This piece carries a 0.5 kg motor contactor on its panel and holds the fixed half of its magnet. Measure from the mounting face (z 0) and the rail's centre (y 0).

- Rail: IEC 60715, 35 mm wide, lips 1 mm thick; or two M4 screws.
- Rail latch, at the -y lip: 16.4 mm wide, 18 over its barbs, below z 4.8. It slides 2.5 mm along y. Its spring pushes on the base at y -30, z 3, with up to 12 N.
- Magnet core: 57 mm in y, 16 in x, underside at z 8.7, on two rubber cushions 12 x 3.5 mm, 2.5 high when squeezed, at y ±11. It is struck at every closing.
- Housing: 53 mm wide, lands at z 38.5 along the sides and z 44 at the ends. Its tabs, two a side at y ±5.5 to ±7.5, hang to z 35.5. Its end tongues hang to z 39.5, at x 0 to 11 at the -y end and x 0 to -11 at the +y end. The coil former also rests on you at z 38.5, at x ±14 to ±20, y ±18 to ±20. Its coil hangs inside you down to z 16.7, 38 mm in x and 35.2 in y, or 40 in y within x ±10.5. Two 2.9 mm tapping screws at (6.2, 39) and (-6.2, -39).
- Relay hook at the -y end: 4 x 2.5 mm, 6 deep, at x 3, entering from z 32.

Live parts are close by; cabinet air reaches 40 °C. We need 100,000 a year.

Hooks, ledges, nest and screw bosses in one piece, beside live parts, call for a moulding in flame-retardant PA6-GF30, with walls mostly 2 mm.

The rail recess is 35.3 mm wide and 5 deep. Two fixed hooks reach 1.55 mm into it on the +y side, with 20° wedges that draw the lip against the floor. Hooks and latch ledges would be undercuts, so the floor has windows above them. The mould's core reaches through, and no slides are needed. The ribs beside the magnet core end at y ±17, which at the -y end is 0.4 mm short of the latch windows. Run on to y -18, they would overhang these windows by 0.2 mm in x and 0.55 in y, and lock the mould.

Ribs stand 0.2 mm clear of the core on its sides and ends. The cushions sit in pockets 0.8 mm deep, so they cannot creep out under the blows. Side notches give the latch's barbs their 2.5 mm of travel, and a post with a peg carries its spring.

Two diagonal feet have 4.8 mm slots for M4 and are cored from below to keep the walls even. The screw bosses have 2.3 mm pilots, in which the 2.9 mm screws form their own thread. A pocket of 4.6 x 3.3 mm, 6.8 deep, takes the relay hook.

The model, in build123d:

```python
"""Base."""

from math import radians, tan
from build123d import *

DRAFT = 0.5
WALL = 2
PLAY = 0.2
BOTH = (1, -1)
OUT = 45  # beyond every piece
CUT = Mode.SUBTRACT
SIDE, BODY, NOSE_X, NOSE_Y = 26.5, 19.5, 13.5, 35
SEAM, NOSE_SEAM = 38.5, 44
ROOM_Y = 18.1
LUG_X, LUG_Y, LUG_Z = 2.5, 42.5, (34.5, 51)
LUG_CORE = (9.3, 11.8, 36, 40.8)
CASE_SCREW = (6.2, 39)
CASE_PILOT = 2.3
TONGUE_X, TONGUE_Z = (0, 11), 39.5
TAB_Y = 7.7
TAB_Z = 35.5
RAIL_Y, RAIL_Z, HOOK_Y, HOOK_Z, HOOK_X = 17.65, 5, 16.1, 3.8, (15.5, 23)
WEDGE, HOOK_FLAT = tan(radians(20)), 0.85  # hook and latch wedge the lips against the floor
FLOOR = RAIL_Z + WALL
FOOT_Y, FOOT_Z, FOOT_SCREW, FOOT_SLOT, SCOOP_D = 30, 9.5, (20.7, 24), 4.8, 9.8  # slots for M4
FLUTE_Y, FLUTE_Z, FLUTE_DEPTH = (10, 15.3), 29, 1.8
PANEL_X, PANEL_DEPTH = 11.5, 0.8
POCKET_X, POCKET_Y, POCKET_Z, POCKET_WALL = (-0.5, 6.5), 38.5, (24, 32), 1.2
NEST_Y, NEST_Z, NEST_RIB, SOLE_X = (4, 17), 15, 1.5, 10.3  # side ribs end short of the latch windows, to free the mould's core
LATCH_X, LATCH_Z, LATCH_TRAVEL = 8.2, (0.7, 4.8), 2.5
LOOP_X = 4.3
SHOULDER_Y = 32
RUNNER_X = 6.5
RUNNER_Z = 2
POST_X = 0.8
BARB, BARB_Y = 0.8, (24.5, 26.5)
LATCH_SPRING_Y = (19.5, 30)
LATCH_SPRING_Z = 3
POST_PEG = 1.5
STACK = 16
LEG_Y = (20.5, 28.5)
CUSHION = (12, 3.5, 3)
CUSHION_Y = 11
CUSHION_Z = 6.2
FLANGE_X = 20


def rect(u0, u1, v0, v1):
    return [(u0, v0), (u1, v0), (u1, v1), (u0, v1)]


def about(u, width, v0, v1):
    return rect(u - width / 2, u + width / 2, v0, v1)


def flip(points, su, sv):
    return [(su * u, sv * v, *r) for u, v, *r in points]


def mirrored(points, middle=0):
    """A whole outline from its right half."""
    return [(middle + u, v, *r) for u, v, *r in points + flip(points, -1, 1)[::-1]]


def pad(outline, start, end, mode=Mode.ADD, on=Plane.XY, r=0, draft=DRAFT):
    """Sketches a list of corners (u, v[, radius]), or a circle (u, v, d), at start and extrudes to end, narrowing by the draft."""
    plane = on.offset(start)
    with BuildSketch(plane) as sketch:
        if isinstance(outline, tuple):
            with Locations(outline[:2]):
                Circle(outline[2] / 2)
        else:
            Polygon(*[corner[:2] for corner in outline], align=None)
            if r:
                fillet(sketch.vertices(), r)
            for u, v, radius in (corner for corner in outline if len(corner) == 3):
                fillet(sketch.vertices().sort_by_distance((u, v))[0], radius)
    way = plane.z_dir * (end - start)
    solid = Solid.extrude(sketch.sketch.face(), way)
    if draft:
        sides = [f for f in solid.faces() if abs(f.normal_at().dot(plane.z_dir)) < 0.5]
        solid = solid.draft(sides, Plane(plane.origin, z_dir=way), draft)
    add(solid, mode=mode)


def tongue(play=0):
    """Outline of the tongues that locate the housing in the base."""
    x0, x1 = TONGUE_X[0] - play, TONGUE_X[1] + play
    return [(x0, NOSE_SEAM), (x0 + 0.8, TONGUE_Z - play), (x1 - 0.8, TONGUE_Z - play), (x1, NOSE_SEAM)]


def lug():
    """Outline of the lugs by which base and housing are screwed together."""
    return [(LUG_X, NOSE_Y - 1.5), (NOSE_X, NOSE_Y - 1.5), (NOSE_X, LUG_Y, 1), (LUG_X, LUG_Y, 1)]


def hook():
    """Section of the fixed rail hooks."""
    knee, root = HOOK_Y + HOOK_FLAT, RAIL_Y + 1
    return [(root, 0), (RAIL_Y, 0), (HOOK_Y, HOOK_Z - 1.8), (HOOK_Y, HOOK_Z - 0.3), (HOOK_Y + 0.4, HOOK_Z), (knee, HOOK_Z), (root, HOOK_Z + (root - knee) * WEDGE)]


def base_hollow():
    """Most of what is open upward in the base: magnet room, corners over the feet, and windows over hooks, latch ledges and peg."""
    x, y, flute = SIDE - WALL, ROOM_Y, FLUTE_Y[0] - WALL
    quarter = [(x, flute), (x - 1.2, flute + 1.2), (x - 1.2, y), (NOSE_X - WALL, y), (NOSE_X - WALL, NOSE_Y - WALL)]
    corner = [(NOSE_X, BODY + 1), (FOOT_SCREW[0], BODY + 1), (FOOT_SCREW[0], BODY), (OUT, BODY), (OUT, OUT), (NOSE_X, OUT)]
    seat = about(0, CUSHION[0] + 2 * PLAY, *(CUSHION_Y - s * (CUSHION[1] / 2 + PLAY) for s in BOTH))  # of a cushion
    with BuildPart() as hollow:
        pad(mirrored(flip(quarter, 1, -1)[::-1] + quarter), NOSE_SEAM, FLOOR, r=1)
        for s in BOTH:
            pad(flip(rect(NOSE_X, OUT, -OUT, OUT), s, s), NOSE_SEAM, SEAM)
            pad(flip(seat, s, s), FLOOR, CUSHION_Z, r=1)
            pad(flip(corner, s, s), NOSE_SEAM, FOOT_Z)
            pad(flip(rect(NOSE_X, OUT, BODY, OUT), s, -s), NOSE_SEAM, FOOT_Z)
            pad((s * FOOT_SCREW[0], s * FOOT_SCREW[1], SCOOP_D), NOSE_SEAM, FOOT_Z)  # room for the screw head
            pad(flip(rect(FLANGE_X, OUT, -TAB_Y - PLAY, TAB_Y + PLAY), s, s), NOSE_SEAM, TAB_Z - PLAY)
            pad(flip(tongue(PLAY / 2), s, 1), s * (NOSE_Y - 2 * WALL), s * (NOSE_Y + WALL), on=Plane.XZ, draft=0)
            pad(flip(rect(*HOOK_X, HOOK_Y - 0.5, RAIL_Y), s, 1), HOOK_Z, SEAM, draft=-DRAFT)
            for near, far in ((RAIL_Y, BARB_Y[0] - PLAY), (BARB_Y[1] + LATCH_TRAVEL, SHOULDER_Y)):
                pad(flip(rect(RUNNER_X, LATCH_X + PLAY, near - PLAY, far + PLAY), s, -1), RUNNER_Z, FLOOR, draft=-DRAFT)
        pad(about(0, 2 * (POST_X + PLAY), -LATCH_SPRING_Y[1], POST_PEG + PLAY - LATCH_SPRING_Y[1]), LATCH_SPRING_Z + POST_X, FLOOR, draft=-DRAFT)
        pad(hook(), -SIDE, SIDE, CUT, Plane.YZ, draft=0)
    return hollow.part


x, y = FOOT_SCREW
end = [(SIDE, FOOT_Y), (x - FOOT_SLOT / 2, FOOT_Y), (NOSE_X, NOSE_Y), (-NOSE_X, NOSE_Y), (-NOSE_X, FOOT_Y), (-SIDE, FOOT_Y)]
with BuildPart() as base:
    pad(end + flip(end, -1, -1), NOSE_SEAM, 0, r=1)
    pad(rect(-OUT, OUT, -RAIL_Y, RAIL_Y), RAIL_Z, 0, CUT, draft=-DRAFT)
    for s in BOTH:
        pad(flip(rect(-PANEL_X, SIDE, NOSE_Y - PANEL_DEPTH, OUT), s, s), 0, LUG_Z[0], CUT)
        pad(flip(lug(), s, s), NOSE_SEAM, LUG_Z[0])
        pad(flip(about(x, FOOT_SLOT, y - FOOT_SLOT / 2, NOSE_Y), s, s), 0, NOSE_SEAM, CUT, r=FOOT_SLOT / 2 - 0.1)
        pad(hook(), s * HOOK_X[0], s * HOOK_X[1], on=Plane.YZ, draft=0)
        for t in BOTH:
            pad(flip(rect(SIDE - FLUTE_DEPTH, OUT, *FLUTE_Y), s, t), 0, FLUTE_Z, CUT)
            reach = x - FOOT_SLOT / 2 - WALL if s == t else SIDE - WALL
            foot = rect(NOSE_X, reach, BODY + 0.5, FOOT_Y - WALL)  # cored from below
            pad(flip(foot, s, t), 0, FOOT_Z - WALL, CUT)
            pad(flip(foot[1:3] + [(NOSE_X - 1.5, FOOT_Y - WALL), (NOSE_X - 1.5, NOSE_Y - 2.5), (SOLE_X, NOSE_Y - 2.5), (SOLE_X, BODY + 0.5)], s, t), 0, RAIL_Z, CUT)
    pad(about(0, 2 * (SOLE_X - WALL), BODY + 0.5, SHOULDER_Y), 0, RAIL_Z, CUT)
    # latch track: neck, mouth, notches for the barbs, the spring's post with its peg and skirt
    pad(about(0, 2 * (RUNNER_X + PLAY), -OUT, 0), 0, RAIL_Z, CUT)
    pad(about(0, 2 * (LATCH_X + PLAY), -OUT, -SHOULDER_Y), 0, RAIL_Z, CUT)
    pad(about(0, 2 * (LATCH_X + BARB + PLAY), -BARB_Y[1] - LATCH_TRAVEL, PLAY - BARB_Y[0]), 0, RAIL_Z, CUT)
    pad(rect(-POST_X, POST_X, PANEL_DEPTH - NOSE_Y, -LATCH_SPRING_Y[1]), RAIL_Z, LATCH_Z[0])
    pad(rect(-POST_X, POST_X, -SHOULDER_Y, POST_PEG - LATCH_SPRING_Y[1]), LATCH_SPRING_Z + POST_X, LATCH_SPRING_Z - POST_X)
    pad(about(0, 2 * (LOOP_X - BARB), PANEL_DEPTH - NOSE_Y, -SHOULDER_Y), RAIL_Z, HOOK_Z + PLAY)
    # pocket for the hook of an overload relay
    pad(rect(*POCKET_X, -POCKET_Y, 1 - NOSE_Y), POCKET_Z[1], POCKET_Z[0])
    pad(rect(POCKET_X[0] + POCKET_WALL, POCKET_X[1] - POCKET_WALL, POCKET_WALL - POCKET_Y, 1 - NOSE_Y), POCKET_Z[1], POCKET_Z[0] + POCKET_WALL, CUT)
    pad(rect(*POCKET_X, -OUT, 1 - NOSE_Y), POCKET_Z[1], NOSE_SEAM, CUT, draft=-DRAFT)
    add(base_hollow(), mode=CUT)
    for s in BOTH:
        pad(flip(rect(*LUG_CORE), s, s), NOSE_SEAM, LUG_Z[0] + WALL, CUT)
        pad((s * CASE_SCREW[0], s * CASE_SCREW[1], CASE_PILOT), LUG_Z[0], NOSE_SEAM, CUT, draft=-DRAFT)
        # nest of the core
        for t in BOTH:
            pad(flip(rect(STACK / 2 + PLAY, STACK / 2 + PLAY + NEST_RIB, *NEST_Y), s, t), FLOOR, NEST_Z)
            pad(flip(about(STACK / 4, NEST_RIB, LEG_Y[1] + PLAY, NOSE_Y - WALL), s, t), FLOOR, NEST_Z)

result = base.part
```
